A shop robot of 95 kg, loaded, has two sprung drive wheels. This arm carries one wheel motor and lets it follow the floor. All positions are from the axle's centre.
- Pivot: a 12 mm shaft, 120 mm ahead and 42 mm below. It turns with the arm.
- Axle: 20 mm, with horizontal flats 17 mm apart and 11.5 mm long, then an M16 nut.
- Spring: presses down with about 50 N, 55 mm behind, on a 30 mm seat held by an M5 screw.
- Chassis plate: 12 mm thick, top face 3 mm below the axle. Its opening runs from 58 mm ahead to 80 mm behind. At the rear its inboard edge is 7.5 mm from the arm's mid-plane; outboard it runs on into the wheel's opening.
- Wheel travel: 8 mm up and down, with stops.
- Worst load: 470 N upward at the wheel's mid-plane, 41 mm outboard of the arm.
- Need: 300 a year.

The arm is a flat profile, so I laser-cut it from 12 mm S355, then ream the pivot bore and zinc-plate it. At 12 mm it is thicker than the axle's flats are long, so the nut clamps the arm and not the end of the flats.

The outline also makes the stops. At 4° up the neck meets the chassis plate's underside. At 4° down the spring seat lands on the plate's top. On a 120 mm lever, 4° is 8 mm of travel.

The neck is about 22 mm deep at its weakest, 44 mm ahead of the axle. On the upper stop it sees 470 × 44 / 968 = 21 MPa in bending. The wheel's offset adds 19 N m of twist, about 25 MPa. Both are low for S355.

A 4 mm cross hole through the eye takes a pin that turns the shaft with the arm. The tail is 13 mm deep, enough for 8 mm of M5 thread.

The part in OpenSCAD (millimetres):

```openscad
// Swing arm. Lies flat: its x points to the robot's rear, and its y is the robot's z, counted up from the floor. The axle's centre is at x = 0, y = 85.

$fn = 96;
eps = 0.6;

CHASSIS_Z = 70;
CHASSIS_T = 12;
CHASSIS_TOP = CHASSIS_Z + CHASSIS_T;
WHEEL_D = 170;
AXLE_Z = WHEEL_D / 2;
AXLE_D = 20;
AXLE_FLATS = 17;
SWING_Y = 146;
SWING_T = 12;
PIVOT_X = -120;
PIVOT_Z = 43;  // the pivot lies low, so that braking takes little load off the wheels
PIVOT_D = 12;
EYE_R = 13;
SWING_TAIL = 70;
AXLE_BOSS = [20, 17];  // the boss's half length and height over the axle
BUMP = 4;  // 8 up and 8 down at the wheel
DROOP = 4;
ARM_SLOT = [-58, 45, 116];  // in the chassis plate: from x, to x, from y
TAIL_SLOT = [80, 138.5];  // to x, from y
SPRING_X = 55;
SPRING_D = 28;
PIN_D = 4 - 0.01;  // for an m6 dowel pin, reamed under size
TAP = 5;
TAP_PITCH = 0.8;
TAP_THREAD = 8;

SEAT_LANDS_X = SPRING_X + sqrt(pow(SPRING_D / 2 + 0.5, 2) - pow(SWING_Y - TAIL_SLOT[1], 2));
SWING_TOP = PIVOT_Z + (CHASSIS_TOP - PIVOT_Z + (SEAT_LANDS_X - PIVOT_X) * sin(DROOP)) / cos(DROOP);
SWING_NECK = PIVOT_Z + (CHASSIS_Z - PIVOT_Z) * cos(BUMP) - (ARM_SLOT[0] - PIVOT_X) * sin(BUMP);

front = PIVOT_X - EYE_R;
under = PIVOT_Z - EYE_R;
over = PIVOT_Z + EYE_R;

// [x, y, fillet radius]
side = [
    [front, under, 8],
    [PIVOT_X + 25, under, 20],
    [18, AXLE_Z - 25, 15],
    [40, CHASSIS_TOP, 12],
    [SWING_TAIL, CHASSIS_TOP, 3],
    [SWING_TAIL, SWING_TOP, 0],
    [AXLE_BOSS[0] + 12, SWING_TOP, 8],
    [AXLE_BOSS[0], AXLE_Z + AXLE_BOSS[1], 8],
    [-AXLE_BOSS[0], AXLE_Z + AXLE_BOSS[1], 8],
    [ARM_SLOT[0] + 14, SWING_NECK, 8],
    [PIVOT_X + 30, SWING_NECK, 8],
    [PIVOT_X + 16, over, 8],
    [front, over, 8]
];

function xy(p) = [p[0], p[1]];
function unit(v) = v / norm(v);

// The arc that rounds corner p, between its neighbours a and b
function corner(a, p, b, r) =
    r == 0 ? [p] :
    let (
        u = unit(a - p),
        v = unit(b - p),
        half = acos(u * v) / 2,
        c = p + unit(u + v) * r / sin(half),
        s = p + u * r / tan(half) - c,
        start = atan2(s[1], s[0]),
        turn = sign(u[1] * v[0] - u[0] * v[1]) * (180 - 2 * half),
        n = max(2, ceil($fn * abs(turn) / 360))
    )
    [for (i = [0:n]) c + r * [cos(start + turn * i / n), sin(start + turn * i / n)]];

module outline(points) {
    n = len(points);
    polygon([
        for (k = [0:n - 1])
            each corner(xy(points[(k + n - 1) % n]), xy(points[k]), xy(points[(k + 1) % n]), points[k][2])
    ]);
}

module axle_section(play = 0) {
    intersection() {
        circle(AXLE_D / 2 + play);
        square([2 * AXLE_D, AXLE_FLATS + 2 * play], center = true);
    }
}

module swing_arm_holes() {
    // pivot
    translate([PIVOT_X, PIVOT_Z, -eps])
        cylinder(d = PIVOT_D, h = SWING_T + 2 * eps);

    // dowel pin across the eye
    translate([PIVOT_X, under - eps, SWING_T / 2])
        rotate([-90, 0, 0])
            cylinder(d = PIN_D, h = 2 * EYE_R + 2 * eps);

    // tapped hole under the spring
    translate([SPRING_X, SWING_TOP + eps, SWING_T / 2])
        rotate([90, 0, 0]) {
            cylinder(d = TAP - TAP_PITCH, h = TAP_THREAD + 3 * TAP_PITCH + eps);
            cylinder(d = TAP, h = TAP_THREAD + eps);
        }
}

difference() {
    linear_extrude(SWING_T)
        outline(side);
    translate([0, AXLE_Z, -eps])
        linear_extrude(SWING_T + 2 * eps)
            axle_section(0.1);
    swing_arm_holes();
}
```
